- Holds one solenoid striker over a note of a steel pan, reaching in from an upright.
- Datum: the axis of an M5 screw hole, at the outer face of that upright. The upright is flat bar, 28.6 mm wide front to back and 6.35 mm thick, with the hole in its middle.
- Ball centre when it meets the note: 86 mm inward, 8.3 mm forward, 87.7 mm down. The plunger leans 22 degrees, its top inward.
- Solenoid: 15 mm deep, 16 mm across its two mounting sides. M3 holes 23.8 and 39.8 mm up the plunger's line from that ball centre. It needs 2 mm of adjustment either way.
- Pan rim: 22 to 27 mm inward, top 55 mm down.
- On the upright's outer face, keep within 34 mm above and 56 mm below the screw.
- Two coil leads must be led back to the upright.
- Blows of 4 N, 12 a second. One a year.

One laser-cut piece of 1.9 mm stainless 304 with one bend can both grip the upright and reach the note. A 44 mm high tab lies flat on the outer face. The sheet turns 90 degrees round the front edge, 2 mm clear of it, and runs inward as an upright blade. The solenoid sits behind the blade, which puts the ball 8.3 mm forward.

The blade slopes down toward the note and passes about 12 mm above the rim. A 4 N blow acts along the leaning plunger, whose line passes 86 x cos 22 + 87.7 x sin 22 = 113 mm from the screw. It presses the tab's lower edge on the upright with about 4 x 113/34 = 13 N, so one M5 screw holds it. Its slot, 5.5 x 11 mm, allows 3 mm of height either way.

Two slots 3.4 mm wide, in line with the plunger, let the solenoid slide 2 mm either way to set the gap. The leads cross the blade through two 5 mm holes with room for grommets, one near the solenoid and one near the bend.

The part in CadQuery (millimetres):

```python
"""Arm 6. x runs inward from the tab's corner, y forward, z up from the tab's top; the brief's datum is at (0.95, -17.24, -10)."""

from math import cos, radians, sin, sqrt
import cadquery as cq

INCH = 25.4
CLEAR = {3: 3.4, 4: 4.5, 5: 5.5, 6: 6.6, 8: 9, 10: 11}
THIN_NUT_H = 1.5
CASTOR_H = 150
BASE_T = 2.28
DECK = CASTOR_H + BASE_T  # the base's top face
SHEET_T = 1.9
BEND_R = 2
BAR_W = 1.125 * INCH
BRIDGE_W = 394
PAN_H, PAN_TILT = 190, 4  # above the deck; set nose-up on its bolts
RIM_TOP = 12.5
BOWL_DEPTH = 59
BOWL_R = 400
BOWL_CENTRE_Z = RIM_TOP - BOWL_DEPTH + BOWL_R
STROKE = 5
BALL_D = 16
BALL_FLAT = 7.3
BUFFER_T = 3
FRAME_W = 16
FRAME_Z = BALL_FLAT + THIN_NUT_H + BUFFER_T
FRAME_SCREWS = (FRAME_Z + 7, FRAME_Z + 23)
ARM_ROOT_H, ARM_NOSE = 44, 9
ARM_SLOT_L, WIRE_HOLE_D, ARM_CORNER_R = 11, 5, 1.5
GAP_SETTING = 2  # each solenoid slides so far either way under its screw heads
TIP_HOLE, ROOT_HOLE = (23, 6), (16, 6)  # from the nose, along and above the lower edge; from the tab's corner, along and above the root's foot
ARM_BOLT_H = {-1: 231, 1: 259}  # left and right upright, above the deck
TAB_SETBACK = BEND_R + SHEET_T / 2
ROOT, TOP, HEADING, REACH, SIDE, LEAN, TIP, NOTE = 1, 269, 180, 87, -1, 22, 48, 99  # F#5, 740 Hz


def point(place, *xyz):
    return cq.Vector(*(place * cq.Location(cq.Vector(*xyz))).toTuple()[0])


PAN_PLACE = cq.Location(cq.Vector(0, 0, DECK + PAN_H), cq.Vector(1, 0, 0), -PAN_TILT)
BOWL_CENTRE = point(PAN_PLACE, 0, 0, BOWL_CENTRE_Z)


def arm_place():
    """x runs along the arm from the tab's corner; z = 0 is the root's top."""
    x, y = ROOT * (BRIDGE_W + SHEET_T) / 2, -BAR_W / 2 - TAB_SETBACK
    return cq.Location(cq.Vector(x, y, DECK + TOP), cq.Vector(0, 0, 1), HEADING)


def note_rise():
    return BOWL_R - sqrt(BOWL_R ** 2 - (NOTE / 2) ** 2)


def blow():
    """The ball's centre as it meets the crown of its note."""
    at = point(arm_place(), REACH, SIDE * (SHEET_T + FRAME_W) / 2, 0)
    radius = BOWL_R - note_rise() - BALL_D / 2
    return cq.Vector(at.x, at.y, BOWL_CENTRE.z - sqrt(radius ** 2 - (at.x - BOWL_CENTRE.x) ** 2 - (at.y - BOWL_CENTRE.y) ** 2))


def on_arm(across, along):
    """A point of the arm's face, given across and along the plunger from the resting ball."""
    a, along = radians(LEAN), along + STROKE
    return REACH + across * cos(a) + along * sin(a), blow().z - DECK - TOP - across * sin(a) + along * cos(a)


def arm_outline():
    """From the root's top over the tip to the root's foot."""
    root = 2 * BEND_R + SHEET_T
    return [(root, 0), on_arm(ARM_NOSE, TIP), on_arm(ARM_NOSE, FRAME_Z), (root, -ARM_ROOT_H)]


def tip_hole():
    nose, back = (cq.Vector(*corner) for corner in arm_outline()[2:4])
    along = (back - nose).normalized()
    at = nose + along * TIP_HOLE[0] + cq.Vector(along.y, -along.x) * TIP_HOLE[1]
    return at.x, at.y


def wire_holes():
    return [tip_hole(), (ROOT_HOLE[0], ROOT_HOLE[1] - ARM_ROOT_H)]


def arm_cutouts():
    """Two slots along the plunger for the solenoid's screws, and the holes for its leads."""
    return (
        cq.Workplane("XZ")
        .pushPoints([on_arm(0, z) for z in FRAME_SCREWS])
        .slot2D(2 * GAP_SETTING + CLEAR[3], CLEAR[3], 90 - LEAN)
        .pushPoints(wire_holes())
        .circle(WIRE_HOLE_D / 2)
        .extrude(SHEET_T, both=True)
    )


outline = arm_outline()
blade = (
    cq.Workplane("XZ")
    .polyline(outline)
    .close()
    .extrude(SHEET_T / 2, both=True)
    .edges("|Y and (not <X)")
    .fillet(ARM_CORNER_R)
    .cut(arm_cutouts())
)

# a slotted tab wraps round the upright
root, half = outline[0][0], SHEET_T / 2
tab_end = TAB_SETBACK + BAR_W
tab = (
    cq.Workplane("XY")
    .moveTo(root, half)
    .lineTo(TAB_SETBACK, half)
    .tangentArcPoint((-half, -TAB_SETBACK), relative=False)
    .lineTo(-half, -tab_end)
    .lineTo(half, -tab_end)
    .lineTo(half, -TAB_SETBACK)
    .tangentArcPoint((TAB_SETBACK, -half), relative=False)
    .lineTo(root, -half)
    .close()
    .extrude(-ARM_ROOT_H)
)
slot_at = (0, -TAB_SETBACK - BAR_W / 2, ARM_BOLT_H[ROOT] - TOP)
slot = cq.Workplane("YZ", origin=slot_at).slot2D(ARM_SLOT_L, CLEAR[5], 90).extrude(SHEET_T, both=True)

result = blade.union(tab).cut(slot)
```
